One jaw of a fork gripper turns on this shaft, through 39° for every bag. Positions run along the shaft from its middle. Two bearing blocks with 25 mm bores stand at -146 and +146 mm. A crank hub with a 25 mm bore, slotted for an 8 x 7 x 63 parallel key, covers 50 to 113 mm; a rod at 78 mm loads it with up to 4 kN and brings up to 225 N m. The jaw's two arms, with clamps for a 25 mm shaft, reach out to 196 mm at both ends. All of these slide on from the ends. Quantity: 200 a year, in dusty halls.

Everything slides on over the ends, so the shaft keeps one diameter and needs no shoulders. I saw it from bright bar, 400 mm long, which leaves 4 mm beyond the clamps at each end, and grind it to 24.96 mm. Each end has a chamfer of 1 mm x 45°, because sharp ends would catch in the bores that slide over them, and cut hands. It takes only 1 of the 4 mm, so the clamps still grip the full diameter.

The rod's load between the bearings bends it: 4 kN x 224 x 68 / 292 = 209 N m, or 137 MPa. If one arm takes all 225 N m, torsion adds 74 MPa, and the combined stress is about 190 MPa before the keyway's notch is counted. Mild steel would have little left, so I use 42CrMo4.

The keyway is 4 mm deep and 63 long, with round ends, and stops at both sides of the crank. The key therefore can't wander along the shaft, and the seats for bearings and clamps stay whole. The shaft is blackened against rust.

The model, in OpenSCAD:

```openscad
// Far jaw shaft.

$fn = 96;

SHAFT_D = 25;
SHAFT_Y = 160;
KEY = [8, 63, 3, 7];  // DIN 6885 A: width, length, height above the shaft, height
TIE_ARM = 60;
CRANK_THICK = 20;
TIE_X = 70;
JAW_OPENS = 40;

TIE_LEAN = asin(TIE_ARM / SHAFT_Y);
FAR_CRANK = TIE_LEAN + 90 - JAW_OPENS / 2;
TIE_CRANK_X = TIE_X - CRANK_THICK;
SHAFT_HALF = 200;
SHAFT_PLAY = 0.02;
SHAFT_EDGE = 1;  // the chamfer that leads the ends into the bores

module key_at(x, angle) {
    translate([0, 0, x + KEY[1] / 2])
        rotate([0, 0, angle])
            translate([SHAFT_D / 2 + KEY[2] - KEY[3], 0, 0])
                rotate([0, 90, 0])
                    children();
}

module shaft_key() {
    linear_extrude(height = KEY[3])
        hull()
            for (side = [-1, 1])
                translate([side * (KEY[1] - KEY[0]) / 2, 0])
                    circle(d = KEY[0]);
}

module shaft_blank() {
    r = SHAFT_D / 2 - SHAFT_PLAY;
    hull() {
        cylinder(h = 2 * SHAFT_HALF, r = r - SHAFT_EDGE, center = true);
        cylinder(h = 2 * (SHAFT_HALF - SHAFT_EDGE), r = r, center = true);
    }
}

difference() {
    shaft_blank();
    key_at(TIE_CRANK_X, FAR_CRANK) shaft_key();
}
```
